- Catches up to 30 ml that leaks down a pouch slot, and keeps it off a live circuit board 22 mm below.
- Datum: x from the slot's middle, y forward from its mid-plane, z up from the sills named here (mm).
- The slot is 124 long and 2 wide, and drains at z 13.
- Two upright sheets, 1.9 thick, have windows 8.2 high with sills at z 0. One has its inner face at x −70 and its window from y −27.6 to 24.6; the other, at x 70, from y −27.6 to 14.1.
- A vertical motor, 27.7 in diameter, stands at x 50, y 29 and passes this level.
- Heater leads loop down between x −54 and 5. They come in at y 24 and hang lowest at y 12, z 10.5.
- Service staff draw the part out toward −x by hand; otherwise it must stay put.
- Meets water, ethanol and dilute bleach at 15 to 30 °C.
- Yearly need: 1,000.

This is a shallow tray that slides in through one window and rests on both sills. Polypropylene withstands water, ethanol and dilute bleach, and is supple enough for a snap. Injection moulding forms basin, stop, tab and catch in one piece.

- **Capacity:** the floor inside measures 68 cm² and the walls rise 6.5 mm above it, which gives 44 ml. A 30 ml leak stands 4.4 mm deep.
- **Outline:** 155 mm long, and 170 mm with its tab. It is 51 mm wide under the heater leads, so their drips fall inside, and steps back to 40.5 mm beside the motor, which it clears by 1.5 mm.
- **Hold:** a stop hangs 8 mm below the floor and bears on the outside of the sheet at x −70. A barb 0.6 mm high snaps in behind the same sheet. The window leaves only 0.2 mm above the rim, so the floor must bow about 0.4 mm to let the barb pass. A plain floor, 48 mm wide and pressed 9 mm from its end wall, takes about 12 N for that at a modulus of 1,300 MPa; the stop stiffens it, to roughly 20 N. The barb's holding face lies at 45°, so that, with friction of 0.3, the pull is 1.9 times that force, or about 40 N. At 63° it would be nearly six times, or about 115 N.
- **Tab:** the stop lies flat against the sheet, with no room for a finger behind it. The tray is therefore drawn out by a tab 24 mm wide, which reaches 15 mm out from the rim at x −80, where the space is free. Fingertips hook behind a lip at its end; a flat tab would need a pinch of nearly 70 N to pull with 40 N.
- **Moulding:** walls and floor are 1.5 mm throughout, and the sides have 1° of draft. The tab leaves from the rim, as one at the floor would be an undercut in the mould.

The model, in build123d:

```python
"""Drip tray. Holds 44 ml of what runs out of the slot, and slides out toward -x. z is 0 at the sills; the slot's mid-plane lies at y = 232."""

from build123d import *

DRAFT = 1
PLATE_HALF = 70
LEG_T = 1.9
TRAY_H = 8
TRAY_T = 1.5
TRAY_BARB = 0.6
TRAY_TAB, TRAY_LIP = 15, 5  # reach of the pull tab, height of the lip at its end
TRAY_X, TRAY_Y = (-80, 28, 75), (205, 245.5, 256)  # it steps back beside the motor
CUT = Mode.SUBTRACT


def across(y):
    """The upright plane at y, with x and z as its axes; its normal points to the rear."""
    return Plane.XZ.offset(-y)


def outline(points, r=0):
    """A face through the corners, which are rounded to r."""
    face = Face(Wire.make_polygon(points))
    face = face if face.normal_at().Z > 0 else Face(Wire.make_polygon(points[::-1]))
    return face.fillet_2d(r, face.vertices()) if r else face


def about(centre, points, turn=1):
    return [(centre[0] + turn * x, centre[1] + turn * y) for x, y in points]


def tray_plan():
    (x0, x1, x2), (y0, y1, y2) = TRAY_X, TRAY_Y
    return outline([(x0, y0), (x2, y0), (x2, y1), (x1, y1), (x1, y2), (x0, y2)], 3)


plan, middle = tray_plan(), (TRAY_Y[0] + TRAY_Y[2]) / 2
with BuildPart() as tray:
    extrude(plan, TRAY_H, taper=-DRAFT)
    with BuildSketch(Plane.XY.offset(TRAY_T)):
        offset(plan, -TRAY_T)
    extrude(amount=TRAY_H, taper=-DRAFT, mode=CUT)
    with BuildSketch(), Locations((-PLATE_HALF - LEG_T - TRAY_T / 2, middle)):  # the stop bears on the sheet at x = -70
        Rectangle(TRAY_T, 24)
    extrude(amount=-8, taper=DRAFT)
    with BuildSketch(across(middle)):  # a barb snaps in behind it; its holding face lies at 45 degrees, so that a hand can pull it free
        add(outline(about((0.2 - PLATE_HALF, 0), [(0, 0), (TRAY_BARB, -TRAY_BARB), (4, 0)])))
    extrude(amount=4, both=True)
    with BuildSketch(across(middle)):  # the pull tab, at the rim so that it leaves the mould; fingertips hook behind its lip
        add(outline(about((TRAY_X[0], TRAY_H), [(1, 0), (-TRAY_TAB, 0), (0.1 - TRAY_TAB, -TRAY_LIP), (TRAY_T - 0.1 - TRAY_TAB, -TRAY_LIP),
                                                (TRAY_T - TRAY_TAB, -TRAY_T), (1, -TRAY_T)])))
    extrude(amount=12, both=True)

result = tray.part
```
